Please design the small post that holds a tinsel brush against a rotating disc and conducts its current to the supporting arm.

Take the arm's disc-side face as zero. The foil on the disc passes 25.8 mm away. The arm is painted steel, 2 mm thick, with a 2.9 mm hole in a 13 mm round eye; an M2.5 × 8 cheese-head screw comes through it from behind. The brush has a 3 mm ferrule, 5 mm long, and strands that reach 13 mm beyond it. The strands should touch the foil, bend over and trail by about 3 mm, to follow the disc's wobble. A drive belt limits how far the arm can be turned, so a slim post gives more adjustment. Brush forces are below 1 N. 1200 a year.

A slim conducting post with a thread at one end and a socket at the other is a simple lathe part. Free-cutting brass turns cleanly and takes solder, and 1200 a year suits bar work. Paint would insulate the joint, so the arm's eye must be bare metal where the post seats, 6 mm across.

The length follows from the strands. A 16 mm post leaves 25.8 − 16 = 9.8 mm to the foil, so 13 mm strands have 3.2 mm to bend over and trail.

The diameter is 6 mm. That leaves 1.75 mm of wall round the M2.5 screw and 1.45 mm round the brush socket, and it stays slim beside the belt. The socket is 3.1 mm across and 5 mm deep, so the ferrule goes fully in with room for solder. The M2.5 bore runs right through, which is easy to drill and tap; the screw uses 6 mm of it. Both ends have 0.3 mm chamfers, and the post is tumbled to take off burrs that would spray charge.

The part in OpenSCAD (millimetres):

```openscad
// Brush holder. The brush's end is at z = 0; the end at z = 16 seats on the arm's disc-side face.

$fn = 96;

SOLDER = 0.1;
SMALL_SCREW = [2.5, 8, 4.5, 1.8];
HOLDER_D = 6;
HOLDER_L = 16;
TUFT_D = 3;
TUFT_SEAT = 5;
CHAMFER = 0.3;
eps = 0.01;

// A blind hole that runs up from z = 0 and ends in a drill point.
module bore(d, depth) {
    rotate_extrude()
        polygon([
            [0, -eps],
            [d / 2, -eps],
            [d / 2, depth],
            [0, depth + 0.18 * d]
        ]);
}

module chamfered_rod(d, l, c) {
    rotate_extrude()
        polygon([
            [0, 0],
            [d / 2 - c, 0],
            [d / 2, c],
            [d / 2, l - c],
            [d / 2 - c, l],
            [0, l]
        ]);
}

module holder() {
    difference() {
        chamfered_rod(HOLDER_D, HOLDER_L, CHAMFER);
        translate([0, 0, -eps])
            cylinder(d = SMALL_SCREW[0], h = HOLDER_L + 2 * eps);
        bore(TUFT_D + SOLDER, TUFT_SEAT);
    }
}

holder();
```
